In a 12 V flap actuator this part turns and moves a keyed nut. It must hold its load with the power off. Heights count from the upper thrust bearing's top face.

- Two thrust bearings, 8 mm bore: the upper takes push, the lower takes pull, with its underside at -14.2. A bush of 8.04 mm lies between them.
- Locknut M8 x 1, 3.8 mm high, under the lower bearing.
- Gear from -21.7 to -18.1: 6 mm bore with flats 4.5 mm apart, held by a DIN 6799 ring, size 4.
- Acetal nut, Tr10 x 2. Its lower end, 10.9 mm bore, must stop at 2.8; its upper end at 93.8, against a nylon bushing 4 mm long with 7.6 mm bore, under an M6 washer and self-locking nut.
- The rod round the screw closes at 108.8.
- 2,300 N static either way; 0.9 N m at 240 rpm.
- -20 to 60 °C, greased for life; 50,000 a year.

Thrust both ways, torque and two end stops all meet in this screw. I turn it from C45 bar in one piece, so no pinned collar has to carry 2,300 N.

- **Holding:** at 9 mm pitch diameter the lead angle is atan(2 / 28.3) = 4.0°, which locks at any friction above 0.07.
- **Collar:** 12.5 mm across and 2.8 mm high. Its underside pushes on the upper bearing, and its top stops the nut, whose 10.9 mm bore passes over the 10 mm thread.
- **Pull:** this goes through the M8 x 1 thread to the locknut. Its root has 36 mm²: 2,300 / 36 = 64 MPa.
- **Relief:** a neck 7.3 mm across and 4 mm long, below the thread's 7.5 mm root, gives the threading tool room beside the collar.
- **Gear seat:** 5.94 mm with two milled flats, so the gear needs no key.
- **Tip:** a 7.4 mm seat for the bushing, then M6. It ends at 107.9, 0.9 mm short of the rod.

The model, in CadQuery:

```python
"""Lead screw."""

from math import radians, tan
import cadquery as cq

STROKE, CLOSED, OVERRUN = 50, 155, 2  # the hard stops lie OVERRUN beyond each end of the stroke
Z_LUG_HOLE = 7
FACE_GAP = 0.7
Z_GEARS = 16.2
WHEEL_2_W = 2.6
OUTPUT_W = 3.6
Z_OUTPUT = Z_GEARS + WHEEL_2_W + FACE_GAP
THRUST = (8, 16, 5)
WEB_H = 4.2
LOCKNUT_H = 3.8
Z_LOCKNUT = Z_OUTPUT + OUTPUT_W + 0.1
Z_WEB = Z_LOCKNUT + LOCKNUT_H + THRUST[2]
Z_COLLAR = Z_WEB + WEB_H + THRUST[2]
ROD_L = 107.5
ROD_TIP = 7.5
Z_ROD = Z_LUG_HOLE + CLOSED + ROD_TIP - ROD_L
SCREW_D, LEAD, THREAD_ANGLE, THREAD_DEPTH, ROOT_FLAT = 10, 2, 30, 1.25, 0.6
NUT_UP = 21
NUT_DOWN = 16
COLLAR_D, COLLAR_H, RELIEF = 12.5, Z_ROD - NUT_DOWN - OVERRUN - Z_COLLAR, 4
Z_THREAD, Z_TIP = Z_COLLAR + COLLAR_H + 2, Z_ROD + NUT_UP + STROKE + OVERRUN
TIP_SEAT, BUSHING_H, TIP_D, WASHER_T, TIP_NUT_H, TIP_END = 7.4, 4, 6, 1.6, 7, 1.5  # M6
SEAT_D, SEAT_FLATS, SEAT_PLAY = 6, 4.5, 0.06
CLIP_D = 4
CLIP_GROOVE = 0.8


def turned(profile):
    """Revolves an outline of (radius, z) about z."""
    return cq.Workplane("XZ").polyline(profile).close().revolve(360, (0, 0, 0), (0, 1, 0))


def screw_profile():
    """(radius, z) of the lead screw's gear end and of its long end; z = 0 is the collar's face on the upper thrust bearing."""
    seat, journal, crest, clip, stud = (SEAT_D - SEAT_PLAY) / 2, THRUST[0] / 2, SCREW_D / 2, CLIP_D / 2, TIP_D / 2
    root, gear, tip = crest - THREAD_DEPTH - 0.1, Z_OUTPUT - Z_COLLAR, Z_TIP - Z_COLLAR
    end, shoulder = gear - CLIP_GROOVE - TIP_END, gear + OUTPUT_W
    washer, start = tip + BUSHING_H, COLLAR_H + RELIEF
    top = washer + WASHER_T + TIP_NUT_H + TIP_END
    short = [(seat - 0.4, end), (seat, end + 0.4), (seat, gear - CLIP_GROOVE), (clip, gear - CLIP_GROOVE), (clip, gear),
             (seat, gear), (seat, shoulder), (journal - 0.6, shoulder), (journal, shoulder + 0.6), (journal, 0), (COLLAR_D / 2, 0)]
    long = [(COLLAR_D / 2, COLLAR_H), (root, COLLAR_H), (root, start), (crest, start), (crest, tip - 0.8), (crest - 0.8, tip),
            (TIP_SEAT / 2, tip), (TIP_SEAT / 2, washer), (stud, washer), (stud, top - 0.6), (stud - 0.6, top)]
    return short, long


def cut_thread(body, floor, mouth, flat, z0, z1):
    """Cuts a right-hand trapezoidal groove from the radius mouth to the radius floor, turn by turn from z0, where it lies on +y."""
    wide = flat / 2 + abs(mouth - floor) * tan(radians(THREAD_ANGLE / 2))
    fine = 1000
    helix = cq.Wire.makeHelix(fine * LEAD, fine * LEAD, fine * floor).scale(1 / fine)
    turn = (
        cq.Workplane("XZ")
        .polyline([(floor, -flat / 2), (mouth, -wide), (mouth, wide), (floor, flat / 2)])
        .close()
        .sweep(cq.Workplane(obj=helix), isFrenet=True)
        .rotate((0, 0, 0), (0, 0, 1), 90)
    )
    for k in range(int((z1 - z0) / LEAD) + 1):
        body = body.cut(turn.translate((0, 0, z0 + k * LEAD)), tol=1e-5)
    return body


short, long = screw_profile()
screw = turned([(0, short[0][1]), *short, *long, (0, long[-1][1])])
screw = cut_thread(screw, SCREW_D / 2 - THREAD_DEPTH, SCREW_D / 2 + 0.2, ROOT_FLAT, Z_THREAD - Z_COLLAR, Z_TIP + 1 - Z_COLLAR)
flats = (
    cq.Workplane("XY", origin=(0, 0, short[0][1]))
    .pushPoints([(0, side * (SEAT_FLATS - SEAT_PLAY + SEAT_D) / 2) for side in (1, -1)])
    .rect(SEAT_D, SEAT_D)
    .extrude(short[6][1] - short[0][1])
)
screw = screw.cut(flats)

result = screw
```
